A bag-stacking robot stands on a hollow steel column. This part joins the column to a concrete floor.

- The column is a hexagon, 900 mm across its outer flats and 884 across its inner ones. It is welded on top, centred, from inside and outside.
- Twelve M20 anchors hold the part down, two beside each flat. They stand 482 mm from the centre, measured square to the flat, and 170 mm to either side of the flat's middle.
- The loaded arm tips the column with 12 kN m in any direction.
- If the robot's swing runs into its end stop, the column is twisted with 50 kN m.
- Everything must stay within a circle of 1300 mm on the floor.
- 200 are needed a year.

The anchors lie outside the column, so the part has to reach past them all round. I make it a hexagon that follows the column, 1022 mm across its flats, which leaves 18 mm of steel outside each 22 mm hole. Its corners are rounded to 20 mm and lie 1174 mm apart.

Tipping pulls the worst anchor with 12 / (6 × 0.51) = 3.9 kN, and the twist shears each with 50 / (12 × 0.51) = 8.2 kN. The pull acts 32 mm outside the wall. Spread over 100 mm of a 15 mm plate, it bends the steel to 33 MPa, which S235 bears easily.

An 840 mm opening takes out 65 kg. It leaves a ledge 22 mm wide inside the flats for the inner weld. Everything is a flat outline with holes, so one laser cut makes it, and it is painted after welding.

CAD program (build123d, mm):

```python
"""Pedestal floor."""

import math
from collections import namedtuple
from build123d import *

LEAD_IN = 0.8
G14 = 13.16
G12 = 20.96
TAP_DRILL = {3: 2.5, 4: 3.3, 5: 4.2, 6: 5, 8: 6.8, 10: 8.5, 12: 10.2, 16: 14, 20: 17.5, 24: 21, G14: 11.8, G12: 19}
CENTRE = [(0, 0)]
Plate = namedtuple("Plate", "outline span holes cuts", defaults=([], []))  # a cut plate: holes are (d, points)


def polar(r, angle):
    return r * math.cos(math.radians(angle)), r * math.sin(math.radians(angle))


def circle_of(d, count, start=0.0, about=(0, 0)):
    return [(about[0] + u, about[1] + v) for u, v in (polar(d / 2, start + 360 * k / count) for k in range(count))]


def grid(us, vs):
    return [(u, v) for u in us for v in vs]


def half_section(profile):
    return Face(Wire.make_polygon([(r, 0, z) for r, z in profile]))


def turned(profile, at=(0, 0)):
    return Pos(*at) * Solid.revolve(half_section(profile), 360, Axis.Z)


def wrap(circles, z=0.0, inset=0.0):
    """The outline that runs anticlockwise round circles (x, y, r); a negative r is a hollow."""
    rings = [(Vector(x, y, z), r - inset) for x, y, r in circles]
    normals = []
    for (a, ra), (b, rb) in zip(rings, rings[1:] + rings[:1]):
        normals.append(math.degrees(math.atan2((b - a).Y, (b - a).X) - math.acos((ra - rb) / (b - a).length)))
    edges = []
    for k, (c, r) in enumerate(rings):
        sweep = (normals[k] - normals[k - 1]) % 360 - 360 * (r < 0)
        arc = [c + Vector(*polar(r, normals[k - 1] + sweep * t)) for t in (0, 0.5, 1)]
        ahead, r_ahead = rings[(k + 1) % len(rings)]
        edges += [Edge.make_three_point_arc(*arc), Edge.make_line(arc[2], ahead + Vector(*polar(r_ahead, normals[k])))]
    return Wire(edges)


def corners(points):
    """The circles that round the corners (x, y, r) of an anticlockwise polygon."""
    circles = []
    for k, (x, y, r) in enumerate(points):
        back, ahead = ((Vector(p[:2]) - Vector(x, y)).normalized() for p in (points[k - 1], points[(k + 1) % len(points)]))
        centre = Vector(x, y) + (back + ahead) * (r / abs(ahead.cross(back).Z))
        circles.append((centre.X, centre.Y, math.copysign(r, ahead.cross(back).Z)))
    return circles


def cutters(cut):
    """What one machined feature takes away, at each of its spots."""
    r, z = cut.d / 2, -cut.depth
    core = TAP_DRILL.get(cut.d, 0) / 2
    profile = {
        "face": [(r, 0), (r, -z), (0, -z)],
        "seat": [(r + LEAD_IN, 0), (r, -LEAD_IN), (r, z), (0, z)],
        "tap": [(r, 0), (r, z), (core, z), (core, -cut.extra), (0, -cut.extra)],
        "sink": [(r, 0), (0, z)],
        "drill": [(r, 0), (r, z), (0, z - cut.extra)],
    }.get(cut.kind, [(r, 0), (r, z), (0, z)])
    tool = turned([(r - LEAD_IN, 0), (cut.extra / 2, 0), (cut.extra / 2, z), (r, z), (r, -LEAD_IN)] if cut.kind == "spigot" else [(0, 0), *profile])
    return [Plane(origin=point, z_dir=way) * tool for point, way in cut.spots]


def machine(cuts):
    if cuts:
        add([tool for cut in cuts for tool in cutters(cut)], mode=Mode.SUBTRACT)


def seen_from(place, points):
    return [tuple((place * Pos(*p)).position)[:2] for p in points]


def plate_face(plate):
    with BuildSketch() as flat:
        add(Face(wrap(plate.outline)) if len(plate.outline) > 1 else Face(Wire.make_circle(plate.outline[0][2])))
        for d, points in plate.holes:
            with Locations(*points):
                Circle(d / 2, mode=Mode.SUBTRACT)
    return flat.sketch.face()


PEDESTAL_FLATS = 900
PEDESTAL_WALL_Z = (15, 477)
ANCHORS = [at for k in range(6) for at in seen_from(Rot(0, 0, 30 + 60 * k), grid([PEDESTAL_FLATS / 2 + 32], (-170, 170)))]  # twelve M20, outside the walls
PEDESTAL_FLOOR = Plate(corners([(*p, 20) for p in circle_of(1180, 6)]), (0, PEDESTAL_WALL_Z[0]), [(840, CENTRE), (22, ANCHORS)])
plate = PEDESTAL_FLOOR
face = None

with BuildPart() as piece:
    extrude(Pos(0, 0, plate.span[0]) * (face or plate_face(plate)), amount=plate.span[1] - plate.span[0], dir=(0, 0, 1))
    machine(plate.cuts)

result = piece.part
```
